To fine-tune one string of an electric violin, the player turns this screw with two fingers and it pushes down a lever. It runs in a fixed sleeve, 4 mm outside and threaded M2.5 × 0.45 right through its 7.6 mm length; measured from the sleeve's upper end, the lever's contact point lies 7.6 mm down at one end of the travel and 11.25 mm down at the other, where the screw must stop by itself. The lever tilts by 10° meanwhile and pushes back with about 33 N. Neighbouring screws stand 10 mm apart at the sleeves and fan out by 12.6°. Four per instrument make 1,200 a year, handled with sweaty fingers.

Small, round and needed by the thousand, this is a job for one chucking on a lathe. I use free-cutting steel, nickel plated and gilded against sweat.

The thread is M2.5 × 0.45, so the 3.65 mm of travel takes eight turns. Its lead angle is under 4°, well below the friction angle, and the setting stays put under 33 N.

A 3.2 mm shoulder begins 11.25 mm from the tip. It seats on the sleeve exactly when the lever reaches the end of its travel, so no separate stop is needed. Below the shoulder a relief, 1.9 mm in diameter and 1.1 mm long, gives the threading tool a place to run out and lets the shoulder seat fully.

The tip is rounded to 1 mm, because it slides on the lever as that tilts. The head is 8 mm across and 2 mm thick. The fan of the screws leaves about 3 mm between heads, and 4.25 mm of shoulder keeps the head clear of the sleeve for the fingertips.

The model, in CadQuery:

```python
"""Tuner screw, head up, with its tip at z = 0. The sleeve's upper end meets the shoulder at z = SHOULDER_Z."""

from math import cos, radians, sin
import cadquery as cq

ARCH_T = 2.5
POST_PROUD = 2.2
FLANGE_T = 0.8
BASE_T = 2
LUG_R = 2.5
BASE_Z = -ARCH_T - 0.1  # top of the block that carries the lever's pivot, under the 2.5 mm arch that holds the sleeve; heights count from the arch's outside
PIVOT = (21, BASE_Z - LUG_R)
ARM_TOP = LUG_R - BASE_T - FLANGE_T
LEVER_SWING = 10
SCREW_D = 2.5
SCREW_L = 15.5
THUMB_D = 8
THUMB_T = 2
SHOULDER_D, RELIEF_D, RELIEF_L = 3.2, 1.9, 1.1  # the screw's shoulder seats on the sleeve at full swing


def screw_tip(angle):
    """Height of the screw's tip, from a level POST_PROUD below the sleeve's upper end, while its lever stands at this angle."""
    a, r = radians(angle), SCREW_D / 2 - 0.25
    return PIVOT[1] + (ARM_TOP + r - (PIVOT[0] - 0.25) * sin(a)) / cos(a) - r


SHOULDER_Z = POST_PROUD - screw_tip(LEVER_SWING)

screw = (
    cq.Workplane("XY")
    .circle(SCREW_D / 2)
    .extrude(SHOULDER_Z - RELIEF_L)
    .faces("<Z")
    .edges()
    .fillet(SCREW_D / 2 - 0.25)
    .faces(">Z")
    .workplane()
    .circle(RELIEF_D / 2)
    .extrude(RELIEF_L)
    .faces(">Z")
    .workplane()
    .circle(SHOULDER_D / 2)
    .extrude(SCREW_L - SHOULDER_Z)
    .faces(">Z")
    .workplane()
    .circle(THUMB_D / 2)
    .extrude(THUMB_T)
    .edges("%CIRCLE")
    .filter(lambda e: e.radius() > SCREW_D)
    .chamfer(0.3)
)

result = screw
```
